- A finger pushes this lever outboard by 15° to lift a sprung ratchet pawl.
- Datum: the pawl shaft's axis, at the ledge it rises from. X runs along the housing, Y outboard.
- Shaft: 8.94 mm with a flat 2.47 mm from its axis, facing outboard; it ends 7.5 mm above the ledge.
- A wall stands 8.5 mm inboard of the axis. The ledge's end, where a finger can get at the lever, is 58 mm away toward -X.
- A hand lever sweeps over it; its lowest part passes 8.8 mm above the ledge.
- Spring torque: 0.23 N m at rest, 0.38 N m when lifted. The finger should need no more than 8 N.
- It must come off the shaft for service.
- 400 a year.

The lever has to reach past the ledge's end at 58 mm, so I make it 73 mm long. That leaves 15 mm for the fingertip. Pushed about 5 mm from the end, the lifted pawl needs 0.38 / 0.068 = 5.6 N.

It is 7 mm thick and sits 0.5 mm above the ledge, flush with the shaft's end and 1.3 mm below the lowest part of the sweeping hand lever. The arm is 9.5 mm wide and the boss has a 6.5 mm radius, which clears the wall by 2 mm.

A broached D hole carries the torque, and an M3 set screw on the flat holds the lever down and lets it come off. Only 4 mm of boss is left for that thread, which is why I take 7075-T6 over a softer alloy. It is milled from flat bar, with 3.5 mm blends where arm meets boss, and anodised. The top edges are chamfered for the finger.

CAD program (CadQuery, mm):

```python
"""Release lever. Its origin is on the shaft's axis at the lever's underside, 0.5 mm above the ledge."""

from math import sqrt
import cadquery as cq

LEAD_IN = 0.5
PAWL_SHAFT_D = 9
FLAT_AT = 2.5
FLAT_CORNER = 0.6  # where the flat meets the round
RELEASE_L = 73
RELEASE_W = 9.5
RELEASE_T = 7
RELEASE_BOSS_R = 6.5
RELEASE_BLEND = 3.5


def d_section(length):
    """The hole that takes the pawl shaft where it has its flat."""
    r = PAWL_SHAFT_D / 2
    x = sqrt(r**2 - FLAT_AT**2)
    return (
        cq.Workplane("XY")
        .moveTo(-x, FLAT_AT)
        .threePointArc((0, -r), (x, FLAT_AT))
        .close()
        .extrude(length)
        .edges("|Z")
        .fillet(FLAT_CORNER)
    )


def release_blank():
    x = -sqrt(RELEASE_BOSS_R**2 - RELEASE_W**2 / 4)
    return (
        cq.Workplane("XY")
        .moveTo(-RELEASE_L, -RELEASE_W / 2)
        .lineTo(x, -RELEASE_W / 2)
        .threePointArc((RELEASE_BOSS_R, 0), (x, RELEASE_W / 2))
        .lineTo(-RELEASE_L, RELEASE_W / 2)
        .close()
        .extrude(RELEASE_T)
        .edges("|Z")
        .edges(">X")
        .fillet(RELEASE_BLEND)
        .edges("|Z")
        .edges("<X")
        .fillet(2 * LEAD_IN)
    )


lever = release_blank().faces(">Z").edges().chamfer(LEAD_IN)
lever = lever.cut(d_section(RELEASE_T))

# M3 onto the flat
screw_hole = (
    cq.Workplane("XZ", origin=(0, 0, RELEASE_T / 2))
    .circle(3 / 2)
    .extrude(-2 * RELEASE_BOSS_R)
)
lever = lever.cut(screw_hole)

result = lever
```
